Design the sliding member that carries a track idler on a hire machine; 200 a year. All distances run back from the idler's axis.

It runs in a guide window, 59.3 mm square with 5 mm corners, from 241 to 260 mm back. Behind that lies the raw bore of a 62 mm square tube, with a weld bead along the middle of its floor. Two 6.35 mm plates that hold the idler's housing, 84 mm in diameter, are welded to the member's sides up front.

A fixed 16 mm sleeve crosses the tube at 460 back and must end the travel: 67 mm backward from the taut position, 15 mm forward.

On a kerb the idler is pushed up with 5 kN. The window is greased and the rest lives in damp and grit.

Square S355 tube, 60 × 60 × 4, is nearly the right size as bought. Skimming four sides to 59 mm gives the window a true surface with 0.3 mm of play.

Fully forward, the idler stands about 265 mm ahead of the window's middle: 5 kN × 265 = 1.3 kN m. The skimmed section's modulus is about 12,000 mm³, so it sees roughly 110 MPa.

The tube runs from 54 to 600 mm back, with its nose clear of the idler's housing. Some 340 mm of tail lie behind the window. The tail has 1.5 mm of play a side in the raw bore, but over that length this tilts the idler by only a quarter of a degree.

A groove 19 mm wide and 1 mm deep in the underside clears the weld bead. Each side wall has a slot 98 mm long, which is 67 + 15 of travel plus the 16 mm sleeve. It is 20 mm high, at mid-height where bending needs the wall least.

CAD program (FreeCAD, mm):

```python
"""Slider. Square tube, skimmed on four sides for the beam lug's window; only its tail bears in the beam's raw bore. y = 0 is the idler's axis."""

import FreeCAD as App
import Part
from FreeCAD import Vector

PITCH, LINKS, TEETH = 60, 64, 19
SPAN = (LINKS - TEETH) * PITCH / 2
SPROCKET_Y = -640
IDLER_Y = SPROCKET_Y + SPAN
SLIDER, SLIDER_STOCK, SLIDER_WALL, SLIDER_R, SLIDER_BACK, SLIDER_NOSE = 59, 60, 4, 8, 600, 54  # its ends lie so far behind the idler's axis
SEAM_W, SEAM_ROOM = 19.05, 1  # groove for the weld bead inside the beam, which is laid seam down
SLACKEN = 67
RESERVE = 15
STOP_Y = 250
STOP_SLOT = 20
STOP_D = 16
SLOT_Y, SLOT_L = STOP_Y - IDLER_Y + (SLACKEN - RESERVE) / 2, SLACKEN + RESERVE + STOP_D


def bar(width, height, z=0):
    """Bar from the slider's back to its nose, centred on x = 0 and the given z."""
    return Part.makeBox(width, SLIDER_BACK - SLIDER_NOSE, height, Vector(-width / 2, -SLIDER_BACK, z - height / 2))


def rounded_bar(size, radius):
    """Square bar with its four long edges rounded."""
    b = bar(size, size)
    return b.makeFillet(radius, [e for e in b.Edges if e.BoundBox.YLength > size])


slider = rounded_bar(SLIDER_STOCK, SLIDER_R).common(bar(SLIDER, SLIDER))
slider = slider.cut(rounded_bar(SLIDER_STOCK - 2 * SLIDER_WALL, SLIDER_R - SLIDER_WALL))
slider = slider.cut(bar(SEAM_W, 2 * SEAM_ROOM, -SLIDER / 2))

r = STOP_SLOT / 2
y1, y2 = SLOT_Y - SLOT_L / 2 + r, SLOT_Y + SLOT_L / 2 - r
a, b = Vector(-SLIDER, y1, -r), Vector(-SLIDER, y2, -r)
c, d = Vector(-SLIDER, y2, r), Vector(-SLIDER, y1, r)
slot = Part.Wire([
    Part.LineSegment(a, b).toShape(),
    Part.Arc(b, Vector(-SLIDER, y2 + r, 0), c).toShape(),
    Part.LineSegment(c, d).toShape(),
    Part.Arc(d, Vector(-SLIDER, y1 - r, 0), a).toShape(),
])
slider = slider.cut(Part.Face(slot).extrude(Vector(2 * SLIDER, 0, 0)))

result = slider
Part.show(result)
```
